Design the ring that holds up a spherical capsule, with its spacecraft on top, on a ground trolley. Two a year.

Datum: the trolley's axis and the top of its platform. The sphere lies on four arcs of 24 mm tube, each 70 degrees long, with gaps at the four diagonals. A rubber strip 2 mm thick lines them under the sphere. The tubes' centre line has radius 413 mm and lies 113.5 mm up. Your ring carries them from the platform.

The load is 11.6 kN downward. The sphere touches the tubes 50 degrees from its lowest point, so it also pushes them outward with 13.8 kN in all.

At each diagonal a 70 mm wide strap passes. Its pin joint reaches down to 88 mm; leave 15 mm beside the strap and 20 mm below the joint, for hands. Eight 5 mm gussets will brace the outside, 72 mm to either side of each diagonal.

A strip of 6 mm S235 steel, laser-cut with its notches, rolled and closed with one seam weld, needs no tooling. Its outer radius is 416 mm, which puts the middle of the wall under the tubes' centre line, so the weight causes no bending. It stands 101.5 mm high, up to the tubes' underside.

Four notches pass the straps. Each spans 16 degrees, or 116 mm, which leaves 23 mm beside a strap and still ends 12 mm short of the gussets. The notch floor is at 60 mm, 28 mm under the joint. Below it the ring runs unbroken and ties the four raised parts together.

The outward push spreads over 2,018 mm of tube, so 6.8 N/mm. At the notch floor, 53.5 mm below the tubes' centre, that bends the wall with 6.8 × 53.5/(6²/6) = 61 MPa. The notches' edges are broken 0.3 mm on both faces of the wall, because hands reach through them. With only the outer edges broken, a hand would still meet sharp ones inside.

The part in FreeCAD (millimetres):

```python
"""Cradle ring."""

import math

import FreeCAD as App
import Part
from FreeCAD import Vector

EDGE_BREAK = 0.3


def sin(angle):
    return math.sin(math.radians(angle))


def cos(angle):
    return math.cos(math.radians(angle))


CAPSULE_Z = 725
CAPSULE_R = 525
STRAP_AZIMUTHS = (45, 135, 225, 315)
PIN_POLAR = 50
CASTOR_H = 190
BEAM_H = 60
PAD_T = 10
PLATFORM_T = 5
PLATFORM_Z = CASTOR_H + PAD_T + BEAM_H
CRADLE_Z = PLATFORM_Z + PLATFORM_T
RIM_D = 24
RIM_LINER = 2  # its friction holds the round capsule upright, with four times what a slope of 10 degrees asks
RIM_R = (CAPSULE_R + RIM_LINER + RIM_D / 2) * sin(PIN_POLAR)
RIM_Z = CAPSULE_Z - (CAPSULE_R + RIM_LINER + RIM_D / 2) * cos(PIN_POLAR)
CRADLE_R = RIM_R + 3
CRADLE_WALL = 6
CRADLE_HEIGHT = RIM_Z - RIM_D / 2 - CRADLE_Z
CRADLE_FLOOR = 60
CRADLE_NOTCHES = [(a - 8, a + 8) for a in STRAP_AZIMUTHS]


def sector(start, end, low, high):
    wedge = Part.makeCylinder(CRADLE_R + 1, high - low, Vector(0, 0, low), Vector(0, 0, 1), end - start)
    return wedge.rotated(Vector(0, 0, 0), Vector(0, 0, 1), start)


ring = Part.makeCylinder(CRADLE_R, CRADLE_HEIGHT)
ring = ring.cut(Part.makeCylinder(CRADLE_R - CRADLE_WALL, CRADLE_HEIGHT))
for start, end in CRADLE_NOTCHES:
    ring = ring.cut(sector(start, end, CRADLE_FLOOR, CRADLE_HEIGHT + 1))

both_sides = [f for f in ring.Faces if isinstance(f.Surface, Part.Cylinder)]  # a hand in a notch meets its outer and its inner edges
notch_edges = [e for f in both_sides for e in f.Edges if CRADLE_FLOOR - 1 < e.CenterOfMass.z < CRADLE_HEIGHT - 1]
ring = ring.makeChamfer(EDGE_BREAK, notch_edges)

result = ring
Part.show(result)
```
